The welded steel frame of a 160 kg field robot needs a member that ties each end of a cross beam to an upright post amidships, so that the beam can't tip when a wheel pulls or brakes. The post is 30 mm square and the beam 40 mm high; their facing sides stand 230 mm apart, and the member's axis runs level at the beam's mid-height, on the post's centre line, 128 mm above the axis of a parallel main rail. A wheel's peak pull of 295 N at the ground, 597 mm below, puts 1.1 kN of push or pull into it; it lives under a shell in dust and damp, and 80 are needed a year.

The load is pure push and pull, so a short, straight tube does it. I saw it square from 20 × 20 × 2 mm S235 tube, which welds to the frame without special care and is coated with it.

The 20 mm width suits the joint more than the load: it leaves 5 mm of the post's face on each side for a fillet weld. Stress is no issue. The section has 137 mm², or 129 at the vent hole, so 1.1 kN gives 9 MPa. At 230 mm long it is far from buckling.

Both ends are closed by their neighbours. A 4 mm hole in the middle of one wall therefore lets gas out during welding and coating. It is in the wall that faces down in the frame, because in the upper wall drips would get in and couldn't run out. The tube fits either way up, so it must be welded in with the hole underneath.

The part in OpenSCAD (millimetres):

```openscad
// Top rail.

$fn = 96;

WHEELBASE = 570;
AXLE_Y = WHEELBASE / 2;
TUBE = 30;
TUBE_WALL = 2;
VENT = 4;
BEAM_W = 80;
TOP_RAIL = 20;
eps = 0.01;

module rounded_square(size, r) {
    offset(r = r)
        square([size[0] - 2 * r, size[1] - 2 * r], center = true);
}

// A length of rectangular tube up z.
module box_tube(size, length) {
    linear_extrude(height = length)
        difference() {
            rounded_square(size, 1.5 * TUBE_WALL);
            rounded_square([size[0] - 2 * TUBE_WALL, size[1] - 2 * TUBE_WALL], TUBE_WALL / 2);
        }
}

length = AXLE_Y - BEAM_W / 2 - TUBE / 2;
size = [TOP_RAIL, TOP_RAIL];

difference() {
    box_tube(size, length);
    // this wall faces down in the frame, so that drips stay out
    translate([0, size[1] / 2 - TUBE_WALL - eps, length / 2])
        rotate([-90, 0, 0])
            cylinder(d = VENT, h = TUBE_WALL + 2 * eps);
}
```
